The rear wall of a motor box is thin sheet and ends just above a steel deck. Two of these pieces tie it down, and the wall must come off for service with a spanner from outside only. Take the corner where the wall's inner face meets the deck's top as the datum. An M6 screw comes through the wall 24 mm above it, and an M6 bolt through the deck 20.8 mm in front of it. A foam ring on the deck leaves 45 mm free in front of the wall. Jolts pull the wall with up to 60 N on each piece. Motor air is warm and may be damp. For two a machine, the shop makes 4,000 a year.

An L of 2 mm DC01 does the job, 26 mm wide, with 32 mm along the deck and 36 mm up the wall. It stays bolted to the deck when the wall comes off.

The upright leg has an 8.7 mm hole for a clinch nut, because nobody can hold a loose nut inside a closed box. The deck's leg has a plain 6.6 mm hole.

A pull of 60 N at 24 mm bends the piece by 1.44 N·m. The weakest section is across the deck's bolt hole, where 19.4 mm of width remains: about 111 MPa, against at least 140 for the steel's yield. In 1.5 mm it would be near 200, so 2 mm is needed.

It is laser-cut, folded at an inside radius of 2 mm, tumbled and zinc plated, which also covers the edges.

CAD program (FreeCAD, mm):

```python
"""Housing angle. Origin: in the corner between the deck and the housing."""

import FreeCAD as App
import Part
from FreeCAD import Vector

PANEL = 1.2
PLATE = 2
CLEAR = {4: 4.5, 5: 5.5, 6: 6.6, 8: 9, 12: 13}  # clearance holes
CLINCH_HOLE = {5: 6.4, 6: 8.7}
TUBE = 30
HALF = TUBE / 2
RAIL_Z = 147
RAIL_TOP = RAIL_Z + HALF
DECK_Z = RAIL_TOP + PLATE
BOX_REAR = 235
REAR_SCREW_Z = 188
ANGLE_BOLT_Y = 213


def nearest_edge(shape, point):
    return min(shape.Edges, key=lambda e: e.CenterOfMass.distanceToPoint(point))


outline = [(-32, 0), (0, 0), (0, 36), (-PLATE, 36), (-PLATE, PLATE), (-32, PLATE), (-32, 0)]
profile = Part.makePolygon([Vector(-13, y, z) for y, z in outline])
angle = Part.Face(profile).extrude(Vector(26, 0, 0))
angle = angle.makeFillet(2 * PLATE, [nearest_edge(angle, Vector(0, 0, 0))])
angle = angle.makeFillet(PLATE, [nearest_edge(angle, Vector(0, -PLATE, PLATE))])

bolt_hole = Part.makeCylinder(
    CLEAR[6] / 2, PLATE + 2, Vector(0, ANGLE_BOLT_Y - BOX_REAR + PANEL, -1)
)
screw_hole = Part.makeCylinder(
    CLINCH_HOLE[6] / 2, PLATE + 2, Vector(0, 1, REAR_SCREW_Z - DECK_Z), Vector(0, -1, 0)
)
angle = angle.cut(bolt_hole).cut(screw_hole)

result = angle
Part.show(result)
```
